- Separates two air-cylinder stages on one axis. The front stage is pressurised; the room behind must breathe to the outside.
- Zero is the front barrel's rear face; positions run backward in mm.
- Both barrels are 37 square with 33 H8 bores. Four M5 tie screws pass on a 28.5 square.
- The front piston's rear face comes back to −6.5. The rear piston's front face comes forward to 10.
- A 7.94 rod slides 12 through the centre. With the tool open, its 11 mm collar ends at −3.5, and air leaves a 2.5 mm cross hole centred at −2.
- Seals: an 8 × 1.5 O-ring on the rod, a 30 × 1.5 O-ring to the front barrel.
- 0.5 MPa pushes this part backward with about 400 N.
- 300 a year.

Two spigots and a thin rim line up the barrels and leave little added length. The part is turned from 6061, its rim is milled square, and it is black anodised.

The rim is 3.5 mm thick. The front spigot is 5 mm long and carries the barrel ring. It stops 1.5 mm short of the piston. The plain rear spigot is 4 mm long and leaves 2.5 mm to the other piston.

A gallery 13 mm wide and 4.5 mm deep in the front face takes in the rod's collar and cross hole, and leads the air out around the collar. The rod ring sits behind it in an 8.2 mm bore.

The rear room breathes through a 3 mm well that meets a 1.5 mm hole in the rim. The well is blind, so it does not reach the pressurised side.

CAD program (build123d, mm):

```python
"""Divider. The wall between the two stages. All but its rim is turned."""

from build123d import *

M4 = 4
M5 = 5
CLEARANCE = {M4: 4.5, M5: 5.5}
LEAD_IN = 0.5
BODY, BODY_CHAMFER = 37, 2
TIE_PITCH = 28.5
TIE_POINTS = [(u * TIE_PITCH / 2, v * TIE_PITCH / 2) for u, v in ((1, 1), (-1, 1), (-1, -1), (1, -1))]
DIVIDER_T = 3.5
BORE = 33
SPIGOT_D, SEAL_SPIGOT_L, PLAIN_SPIGOT_L = BORE - 0.06, 5, 4  # h8 in H8: 0.036 at least is left after anodising
BARREL_GROOVE_D = 30.6
BARREL_GROOVE_W = 2
BARREL_GROOVE_AT = 1.5
ROD_GROOVE_D = 10.5
ROD_GROOVE_W = 2
ROD_GROOVE_AT = 1
DIVIDER_BORE = 8.2
GALLERY_D, GALLERY_L = 13, 4.5
VENT_D = 1.5
VENT_WELL_D = 3
VENT_WELL_DEPTH = 7
DIVIDER_VENT_R = 11


def outline(points, plane=Plane.XY):
    """A face through the points, facing along the plane's normal whichever way they run."""
    area = sum(a[0] * b[1] - a[1] * b[0] for a, b in zip(points, points[1:] + points[:1]))
    with BuildSketch(plane) as sketch:
        Polygon(*(points if area > 0 else points[::-1]), align=None)
    return sketch.sketch


def half_section(points):
    """The (radius, z) section of a turned piece."""
    return outline(points, Plane.XZ)


def body_section(plane=Plane.XY):
    """The square with cut corners that barrels and divider share."""
    with BuildSketch(plane) as sketch:
        Rectangle(BODY, BODY)
        chamfer(sketch.vertices(), BODY_CHAMFER)
    return sketch.sketch


def groove(radius, root_d, start, width):
    """Section points of a groove in a diameter, toward +z."""
    return [(radius, start), (root_d / 2, start), (root_d / 2, start + width), (radius, start + width)]


def sealed_spigot():
    """A spigot below z = 0, grooved for a barrel ring."""
    r, tip = SPIGOT_D / 2, -SEAL_SPIGOT_L
    return half_section([(0, tip), (r - LEAD_IN, tip), (r, tip + LEAD_IN), *groove(r, BARREL_GROOVE_D, tip + BARREL_GROOVE_AT, BARREL_GROOVE_W), (r, 0), (0, 0)])


r, back, bore = SPIGOT_D / 2, DIVIDER_T + PLAIN_SPIGOT_L, DIVIDER_BORE / 2
floor = GALLERY_L - SEAL_SPIGOT_L
with BuildPart() as divider:
    extrude(body_section(), DIVIDER_T)
    revolve(sealed_spigot(), Axis.Z)
    revolve(half_section([(0, DIVIDER_T), (r, DIVIDER_T), (r, back - LEAD_IN), (r - LEAD_IN, back), (0, back)]), Axis.Z)
    # gallery round the link rod's cross hole, then the rod ring's groove
    inside = [(0, -SEAL_SPIGOT_L), (GALLERY_D / 2, -SEAL_SPIGOT_L), (GALLERY_D / 2, floor), (bore + LEAD_IN, floor), (bore, floor + LEAD_IN),
              *groove(bore, ROD_GROOVE_D, ROD_GROOVE_AT, ROD_GROOVE_W), (bore, back), (0, back)]
    revolve(half_section(inside), Axis.Z, mode=Mode.SUBTRACT)
    with Locations(*TIE_POINTS):
        Hole(CLEARANCE[M5] / 2)
    # the rear stage breathes through the rim, on the +x side
    with Locations((DIVIDER_VENT_R, 0, back)):
        Hole(VENT_WELL_D / 2, VENT_WELL_DEPTH)
    with BuildSketch(Plane.YZ.offset(DIVIDER_VENT_R)):
        with Locations((0, DIVIDER_T / 2)):
            Circle(VENT_D / 2)
    extrude(amount=BODY / 2, mode=Mode.SUBTRACT)

result = divider.part
```
